Each right-hand wheel of a rover has a rim in three equal parts that swing outward to climb. Design one part. Datum: the axle, with y through the part's pivot and x toward its free tip, which lies anticlockwise of the pivot seen from outboard. Depths run outboard from the rim's inboard edge.

- Pivot at y = 37 mm: a bush of 8 mm outside diameter, pressed in.
- A link's M3 pin at (16.9, 22.9), its seat 25.5 mm deep.
- The part swings 60 degrees. Then the crank, at depths of 22.5 to 25.5 mm, must meet a stop on it 19 mm from the pivot, on the side away from the tip.
- A servo 20.5 mm wide fills the wheel's middle to a depth of 19.5 mm.
- A rubber tread 28 mm wide is glued on at a radius of 56 mm.
- Closed, the tip rests on the next part.
- Worst load: 100 N at the tip. It runs in water.

Nine a year.

Rim, pivot, link arm and stop lie at different depths and must keep their places, so I mill them in one piece from 6061-T6, in two set-ups.

The rim is 3 mm thick and 29 wide, and spans 116.5 degrees, so its tip can lie on the next heel. Open, 100 N at the tip acts 58 mm from where the rim leaves its root. That is 5.8 N m on about 41 mm³, or 140 MPa on average, against a yield of some 275. But only the outboard 8 mm of the rim is held there; the other 21 run on to the slim root, 80 mm from the tip. Reckoned as two separate strips, of 11.3 and 29.3 mm³, they reach yield at 54 and 100 N. Together they bear 154 N, a margin of 1.5. At 100 N the outboard strip takes about half, which brings it close to yield.

The servo decides the root. Over the inboard 21 mm it is slim; only the outboard 8 mm spreads into the stop, a hook with 2.5 mm corners. The link's arm, 4.5 mm thick, ends at a depth of 25.5, level with the crank, so the link lies flat on both.

Three round pockets, 27 mm deep, lighten the root. Four grooves, 1 mm wide and 0.5 deep, key the tread's glue.

The part in CadQuery (millimetres):

```python
"""Right blade, drawn as a left one and then mirrored. The origin is on the axle, at the rim's inboard edge, and z runs outboard.
Seen from outboard, the pivot lies 52 degrees anticlockwise of x, not on y."""

import math
import cadquery as cq

PLATE_T = 3
LEAD_IN = 0.4
WHEEL_R, RIM_R, RIM_T = 60, 56, 3
PIVOT_R = 37
DISC_X = 256
POST_X = DISC_X + PLATE_T
BUSH_D = 8
BUSH_COLLAR = 6.3
BUSH_FLOAT = 0.2
BLADE_X, BLADE_W = POST_X + BUSH_FLOAT + BUSH_COLLAR, 29
BLADE_TIP, BLADE_HEEL, BLADE_ROOT = -12.5, 104, 52  # degrees round the axle, with the pivot at 90
HEEL_FOOT = (48, 115)  # radius and angle; the next blade's tip lies on this slope
BOSS_R, BLADE_FILLET, BLADE_FACE_T = 6.5, 5.5, 8
BLADE_LAY = 38  # degrees that lay its chord along x
BLADE_POCKETS, BLADE_POCKET_L = [((-8, 46.5), 12), ((2.5, 49), 6), ((16.5, 41), 15)], 27  # where, and how wide
RIM_GROOVES, RIM_GROOVE = 4, (1, 0.5)  # wide and deep; they key the tread's glue
HOOK_L, HOOK_ANGLE, HOOK_R = 19, 210, 2.5
LUG_L, LUG_ANGLE, LUG_R = 22, -40, 4
OPEN_SERVO = (20.5, 40.5, 26)
OPEN_HORN_T = 3
CRANK_X = POST_X + OPEN_SERVO[2] + OPEN_HORN_T
CRANK_T = 3
LUG_TOP = CRANK_X + CRANK_T - BLADE_X


def polar(radius, degrees):
    return cq.Vector(radius * math.cos(math.radians(degrees)), radius * math.sin(math.radians(degrees)))


PIVOT = cq.Vector(0, PIVOT_R)
LUG, HOOK = PIVOT + polar(LUG_L, LUG_ANGLE), PIVOT + polar(HOOK_L, HOOK_ANGLE)


def nearest(point):
    return cq.selectors.NearestToPointSelector(cq.Vector(point).toTuple())


def blade_outline(corners, root_angle):
    """The rim from tip to heel, and back through corners (point, radius) to its inside at root_angle."""
    inside, root = RIM_R - RIM_T, polar(RIM_R - RIM_T, root_angle)
    wire = (
        cq.Workplane("XY")
        .polyline([polar(inside, BLADE_TIP), polar(RIM_R, BLADE_TIP)])
        .threePointArc(polar(RIM_R, (BLADE_TIP + BLADE_HEEL) / 2), polar(RIM_R, BLADE_HEEL))
        .polyline([polar(*HEEL_FOOT), *[point for point, _ in corners], root], includeCurrent=True)
        .threePointArc(polar(inside, (BLADE_TIP + root_angle) / 2), polar(inside, BLADE_TIP))
        .wire()
        .val()
    )
    outline = cq.Sketch().face(wire)
    for point, radius in (*corners, (root, BLADE_FILLET)):
        outline = outline.vertices(nearest(point)).fillet(radius).reset()
    return outline


RIM_GROOVE_ZS = [BLADE_W * (i + 1) / (RIM_GROOVES + 1) - RIM_GROOVE[0] / 2 for i in range(RIM_GROOVES)]


def make_left_blade():
    """A third of the rim. Its root is slim inboard, to clear the servo; the outboard face carries hook and lug."""
    under, across = PIVOT_R - BOSS_R, polar(LUG_R, LUG_ANGLE + 90)
    body = [((-BOSS_R + 2, under), BOSS_R), ((BOSS_R, under), BOSS_R - 1)]
    hook = [(HOOK + cq.Vector(-HOOK_R, -HOOK_R), HOOK_R), (HOOK + cq.Vector(HOOK_R - 1, -HOOK_R), HOOK_R)]
    face = blade_outline([*hook, ((-BOSS_R, under - 1), BLADE_FILLET), ((LUG.x, under - 1), 4)], BLADE_ROOT)
    step = BLADE_W - BLADE_FACE_T
    lug_t = LUG_TOP - step
    lug_side = LUG + cq.Vector(LUG_R, 0)

    arm = (
        cq.Workplane("XY", origin=(0, 0, step))
        .polyline([lug_side, (LUG.x + LUG_R, under + 9), PIVOT - across, LUG - across])
        .threePointArc(LUG + polar(LUG_R, (LUG_ANGLE - 90) / 2), lug_side)
        .wire()
        .extrude(lug_t)
    )
    lug_mid = step + lug_t / 2
    lug = (
        cq.Workplane("XY", origin=(0, 0, step))
        .placeSketch(face)
        .extrude(lug_t)
        .union(arm)
        .edges("|Z")
        .edges(nearest((LUG_R, under - 1, lug_mid)) + nearest((LUG.x + LUG_R, under + 2, lug_mid)))
        .fillet(BLADE_FILLET)
    )

    blade = (
        cq.Workplane("XY")
        .placeSketch(blade_outline(body, 82))
        .extrude(BLADE_W)
        .union(cq.Workplane("XY", origin=(0, 0, step)).placeSketch(face).extrude(BLADE_FACE_T))
        .union(lug)
        .cut(cq.Workplane("XY").center(PIVOT.x, PIVOT.y).circle(BUSH_D / 2).extrude(BLADE_W))
        .edges(nearest(PIVOT))
        .chamfer(LEAD_IN)
    )
    for at, d in BLADE_POCKETS:
        blade = blade.cut(cq.Workplane("XY").center(*at).circle(d / 2).extrude(BLADE_POCKET_L))
    for z in RIM_GROOVE_ZS:
        groove = (
            cq.Workplane("XY", origin=(0, 0, z))
            .circle(WHEEL_R)
            .circle(RIM_R - RIM_GROOVE[1])
            .extrude(RIM_GROOVE[0])
        )
        blade = blade.cut(groove)
    blade = blade.cut(cq.Workplane("XY").center(LUG.x, LUG.y).circle(3 / 2).extrude(BLADE_W))
    return blade.rotate((0, 0, 0), (0, 0, 1), BLADE_LAY)


result = make_left_blade().mirror("YZ")
```
